Two posts hold the tilting drum of a portable concrete mixer, and this part serves on either side, 8,000 a year. Heights are from the floor and depths inboard from the post's outer face: the tilt axis is at 947 mm, and its bearing block sits on the post at 922 mm, with a 45 × 34.2 mm shank reaching 42 mm down inside, centred 20 mm deep and held by an M8 cross bolt at 905 mm. Each 45 mm face of the shank has a flute 1.2 mm deep down its middle, to clear a tube's inner weld bead. A 38 mm cross tube butts on the inner face, 40 mm deep, at 493 mm, and a channel 50.6 mm wide inside clasps the foot with M8 bolts in 13 mm sleeves, two across at 440 and 495 mm, 28 mm deep, and one inward through the middle at 456 mm. Each post carries 1,000 N down and 175 N sideways at the axis, outdoors and in wet cement.

The post must be a socket at the top and a clamping post at the bottom, so a closed box tube does both jobs. I take stock 40 × 50 × 2 mm in S235: its 46 × 36 mm inside receives the shank with a little play, and its outside slips into the channel. The tube's weld seam must run down the middle of a 50 mm side, where the shank's flute clears the bead.

The tube is sawn square and drilled in a jig. It ends at 425 mm, 15 mm below the lowest bolt. The foot's holes are 13.5 mm through both walls, so the sleeves pass and take the clamping force. The middle sleeve passes 3 mm above the lower cross sleeve. The top hole is only 9 mm, because there the bolt should draw the walls onto the shank.

The weakest section is at the upper cross hole: 175 N × 452 mm = 79 Nm on about 3,500 mm³ in the weaker direction, or 22.6 MPa, and 1,000 N on 280 mm² adds 3.6 MPa, which makes 26 MPa. That leaves ample margin in plain steel that welds easily to the cross tube.

The part in FreeCAD (millimetres):

```python
"""Upright. Box tube; +x is its outer side, and the origin is the middle of its lower end, 425 mm above the floor."""

import FreeCAD as App
import Part
from FreeCAD import Vector

M8_HOLE = 9
AXIS_Z = 947  # tilt axis above the floor
POST_X, POST_W, POST_D, POST_WALL, POST_R = 381, 40, 50, 2, 4
POST_FOOT, POST_DROP = 425, 25  # lower end; top below the tilt axis
JOINT_X, JOINT_Z, SIDE_BOLT_Z = 373, (440, 495), 456  # the three bolts at the foot; x, like POST_X, is from the mixer's middle
SLEEVE_HOLE = 13.5
SHANK_BOLT = 42


def drill(d, axis, x, z):
    """Cutter for a hole through both walls, along an axis."""
    return Part.makeCylinder(d / 2, 2 * POST_D, Vector(x, 0, z) - axis * POST_D, axis)


def rounded_bar(w, d, length, r):
    """Upright bar centred on the z axis, its long edges rounded."""
    bar = Part.makeBox(w, d, length, Vector(-w / 2, -d / 2, 0))
    return bar.makeFillet(r, [e for e in bar.Edges if abs(e.Length - length) < 1e-6])


length = AXIS_Z - POST_DROP - POST_FOOT
bore = rounded_bar(POST_W - 2 * POST_WALL, POST_D - 2 * POST_WALL, length, POST_R - POST_WALL)
upright = rounded_bar(POST_W, POST_D, length, POST_R).cut(bore)

X, Y = Vector(1, 0, 0), Vector(0, 1, 0)
for z in JOINT_Z:
    upright = upright.cut(drill(SLEEVE_HOLE, Y, JOINT_X - POST_X, z - POST_FOOT))
upright = upright.cut(drill(M8_HOLE, Y, 0, AXIS_Z - SHANK_BOLT - POST_FOOT))
upright = upright.cut(drill(SLEEVE_HOLE, X, 0, SIDE_BOLT_Z - POST_FOOT))

result = upright
Part.show(result)
```
